Design the holder for a toy's solar panel, which is 56.6 mm square and 2.1 mm thick, is glued in, and has 1.5 mm of wiring under it. Two lead cores, 1.3 mm each and side by side, leave at the middle of the lower edge and may be tugged with about 8 N before their plugs let go. It slides sideways onto two headed pegs 45 mm apart (4.2 mm head, 2.8 mm neck, 2.6 mm tall) that meet its back 15 mm above the centre, but other models want it moved up or down in 7.5 mm steps; keep it within 65 mm square, ready for sun and handling, at 20,000 a year.

Sliding on sideways at several heights calls for grooves right across the back: seven of them, 7.5 mm apart, one of which lies 15 mm above the centre. Each has a 4.1 mm bore, so the pegs sit 0.1 mm tight, and is cut flat at 2.9 mm. The 3.9 mm floor keeps 1 mm above them.

The outline is 60 mm square, with 1.5 mm walls round the panel. Four ribs lift it 1.5 mm off the floor, exactly the height of the wiring, and give the glue its seats. With a total height of 7.5 mm, the panel ends flush with the rim.

The lead leaves through a 2.9 × 1.5 mm window. Just inside, two pairs of tapered teeth squeeze its 2.6 mm width by about 0.5 mm, so that a tug doesn't go straight to the solder.

ABS shrinks evenly enough for a flat tray and bonds well with epoxy. It is injection moulded: a core forms the pocket, slides from both sides draw the grooves, and a third, small slide at the lower edge forms the lead's window, which is closed above by the rim.

The model, in CadQuery:

```python
"""Module tray. Grooved across its back; the board lies on ribs, and presses the lead between four teeth where it leaves."""

import cadquery as cq

GRID = 15
HALF = GRID / 2
EDGE = 0.3  # radius on outer edges
DRAFT = 0.5  # on deep walls, but not on grooves and pegs, which grip
WALL = 1.5
GROOVE_D = 4.1
GROOVE_SINK = 2.2  # face to the groove's centre
GROOVE_MOUTH = 3
FLAT_GROOVE_DEPTH = 2.9
LEAD_IN = 0.4
PLAY = 0.2  # between moulded faces that run or slip
MODULE_W, MODULE_T = 60, 7.5
TRAY_FLOOR = 3.9
TRAY_ROOM = MODULE_W - 2 * WALL
TRAY_PARTING = 3.3  # the rim leans in from here by the draft
TRAY_GROOVES = 7
TRAY_RIB_W, TRAY_RIB_X = 1.2, (-20, -6, 6, 20)
BOARD_Z = 5.4
LEAD_D = 1.3
LEAD_Z = 4.7
LEAD_GRIP_L, LEAD_PINCH = 5, 0.5
TOOTH_FOOT_D, TOOTH_TOP_D = 1.8, 1.2


def rounded_square(width):
    return cq.Sketch().rect(width, width).vertices().fillet(LEAD_IN)


def keyhole(head, neck, depth):
    """Section of a groove or a peg: a round head on a neck, cut flat at that depth."""
    return (
        cq.Sketch()
        .push([(0, GROOVE_SINK)])
        .circle(head / 2)
        .reset()
        .push([(0, GROOVE_SINK / 2)])
        .rect(neck, GROOVE_SINK)
        .reset()
        .push([(0, depth + GRID / 2)])
        .rect(GRID, GRID, mode="s")
        .reset()
        .clean()
    )


def tray_grooves():
    section = keyhole(GROOVE_D, GROOVE_MOUTH, FLAT_GROOVE_DEPTH)
    return [
        cq.Workplane("YZ", origin=(0, (k - (TRAY_GROOVES - 1) / 2) * HALF, 0))
        .placeSketch(section)
        .extrude(MODULE_W / 2, both=True)
        for k in range(TRAY_GROOVES)
    ]


def lead_window():
    return (
        cq.Workplane("XZ", origin=(0, -MODULE_W / 2, LEAD_Z))
        .slot2D(2 * LEAD_D + EDGE, LEAD_D + PLAY)
        .extrude(-WALL)
    )


plan = cq.Workplane("XY", origin=(0, 0, TRAY_PARTING)).placeSketch(rounded_square(MODULE_W))
part = (
    plan.extrude(MODULE_T - TRAY_PARTING, taper=DRAFT)
    .union(plan.extrude(-TRAY_PARTING, taper=DRAFT))
    .faces(">Z")
    .edges()
    .fillet(EDGE)
)

floor = cq.Workplane("XY", origin=(0, 0, TRAY_FLOOR))
part = part.cut(floor.placeSketch(rounded_square(TRAY_ROOM)).extrude(MODULE_T, taper=-DRAFT))

ribs = (
    floor.pushPoints([(x, 0) for x in TRAY_RIB_X])
    .rect(TRAY_RIB_W, TRAY_ROOM + WALL)
    .extrude(BOARD_Z - TRAY_FLOOR)
)
part = part.union(ribs)

tooth = cq.Solid.makeCone(TOOTH_FOOT_D / 2, TOOTH_TOP_D / 2, BOARD_Z - TRAY_FLOOR)
tooth_x = (2 * LEAD_D - LEAD_PINCH + (TOOTH_FOOT_D + TOOTH_TOP_D) / 2) / 2
for y in (LEAD_GRIP_L / 2, LEAD_GRIP_L):
    for x in (-tooth_x, tooth_x):
        part = part.union(cq.Workplane(obj=tooth.translate(cq.Vector(x, y - TRAY_ROOM / 2, TRAY_FLOOR))))

for groove in tray_grooves():
    part = part.cut(groove)
part = part.cut(lead_window())

result = part
```
